Two guides, 163 mm apart in height, steer the mast of a robot's sensor head; 240 a year. The mast is an anodised aluminium tube, 100 × 80 mm with 6 mm corners. From its centre, the welded sheet column round it reaches from -132 to +67 mm lengthways and ±52 mm across inside, and its bends have an inside radius of 4 mm. Only the wall at +52 mm is a true reference, with M5 screws at -115, -71 and +57 mm, 12.5 mm below each guide's top. The upper guide also takes six M4 cap screws from above, at -121, -61 and +59 mm, ±25 mm across. A 5 mm lead passes at -91, -32 mm. The tube presses with up to 260 N, in the wet, at -20 to +60 °C.

Acetal slides on anodised aluminium without grease and takes up little water. Each guide is milled from plate, 195 × 102 × 25 mm.

The opening leaves the tube 0.5 mm a side. At -20 °C the acetal shrinks about 0.35 mm more than the tube over 100 mm, so 0.65 of the 1.0 mm in all remains and the mast doesn't jam.

The block sits against the reference wall and clears the other three by 2 mm, so an inexact weldment cannot squeeze it. Only 11.5 mm stands between opening and wall, too little for 15 mm of M5 thread, so the side screws enter beyond the opening's ends. Both guides get the M4 holes, and so one piece serves in either place. The lead has a 24 mm hole.

The model, in build123d:

```python
"""Lift guide. Two of them guide the extruded tube. Each is screwed to the flat of the column's inner wall and clears the other walls and the seams, so the weldment's size plays no part in the fit.
x and y are the robot's: the tube's centre lies at (-155, -206). z = 0 is the guide's top."""

from math import ceil, radians, tan
from build123d import *

SIDES = (-1, 1)  # right, left
PITCH = {3: 0.5, 4: 0.7, 5: 0.8, 6: 1, 8: 1.25, 10: 1.5, 12: 1.75}  # ISO 261 coarse
COLUMN_X = (-290, -85)
COLUMN_Y = -206
COLUMN_WIDTH = 110
COLUMN_T = 3
TUBE_X = -155
TUBE_SIZE = (100, 80)
GUIDE_DEPTH = 25
GUIDE_SCREW_X = (-270, -226, -98)
GUIDE_PLAY = 0.5
GUIDE_CLEAR = 2
GUIDE_LEAD_AT = (-246, COLUMN_Y - 32)
GUIDE_LEAD_D = 24
CAP_SCREWS = [(x, COLUMN_Y + side * 25) for x in (-276, -216, -96) for side in SIDES]


def section(*corners):
    """Half section of a turned piece in the XZ plane, from corners (radius, z) or (radius, z, chamfer)."""
    spots = [Vector(c[0], 0, c[1]) for c in corners]
    points = []
    for k, (spot, corner) in enumerate(zip(spots, corners)):
        neighbours = spots[k - 1], spots[(k + 1) % len(spots)]
        points += [spot + (other - spot).normalized() * corner[2] for other in neighbours] if len(corner) > 2 else [spot]
    return Face(Wire.make_polygon(points))


def outline(*corners):
    """A flat outline from corners (x, y) or (x, y, radius)."""
    face = Face(Wire.make_polygon([c[:2] for c in corners]))
    for x, y, r in (c for c in corners if len(c) > 2):
        face = face.fillet_2d(r, [face.vertices().sort_by_distance((x, y, 0))[0]])
    return face if face.normal_at().Z > 0 else -face


def level(z, up=1):
    """The face at height z that looks up or down."""
    return Plane((0, 0, z), x_dir=(1, 0, 0), z_dir=(0, 0, up))


def facing(origin, normal, x_dir=None):
    return Plane(origin, x_dir=x_dir, z_dir=normal)


def cut_at(face, spots, cutter):
    add([face.location * Pos(x, y) * cutter for x, y in spots], mode=Mode.SUBTRACT)


def drill(face, spots, d, depth):
    """Plain holes into a face of the piece that is being built."""
    cut_at(face, spots, Solid.make_cylinder(d / 2, depth, level(-depth)))


def tap(face, spots, d, depth, pitch=None):
    """Blind tapped holes: the thread, then three pitches of the tap drill's hole and its point."""
    pitch = pitch or PITCH[d]
    core, end = (round(d - pitch + 0.01, 1) if d < 14 else ceil(2 * (d - pitch)) / 2) / 2, -depth - 3 * pitch
    cut_at(face, spots, Solid.revolve(section((0, 0), (d / 2, 0), (d / 2, -depth), (core, -depth), (core, end), (0, end - core * tan(radians(20)))), 360, Axis.Z))


def rounded_box(x, y, r):
    return outline((x[0], y[0], r), (x[1], y[0], r), (x[1], y[1], r), (x[0], y[1], r))


COLUMN_IN = COLUMN_WIDTH / 2 - COLUMN_T


def tube_outline(play=0):
    x, y = (v / 2 + play for v in TUBE_SIZE)
    return rounded_box((-x, x), (-y, y), 6 + play)


wall, back, front = COLUMN_Y + COLUMN_IN, COLUMN_X[0] + COLUMN_T + GUIDE_CLEAR, COLUMN_X[1] - COLUMN_T - GUIDE_CLEAR
with BuildPart() as guide:
    extrude(rounded_box((back, front), (COLUMN_Y - COLUMN_IN + GUIDE_CLEAR, wall), 5), -GUIDE_DEPTH)
    extrude(Pos(TUBE_X, COLUMN_Y) * tube_outline(GUIDE_PLAY), -GUIDE_DEPTH, mode=Mode.SUBTRACT)
    drill(level(0), [GUIDE_LEAD_AT], GUIDE_LEAD_D, GUIDE_DEPTH)
    tap(level(0), CAP_SCREWS, 4, 14)
    tap(facing((0, wall, -GUIDE_DEPTH / 2), (0, 1, 0), (1, 0, 0)), [(x, 0) for x in GUIDE_SCREW_X], 5, 15)

result = guide.part
```
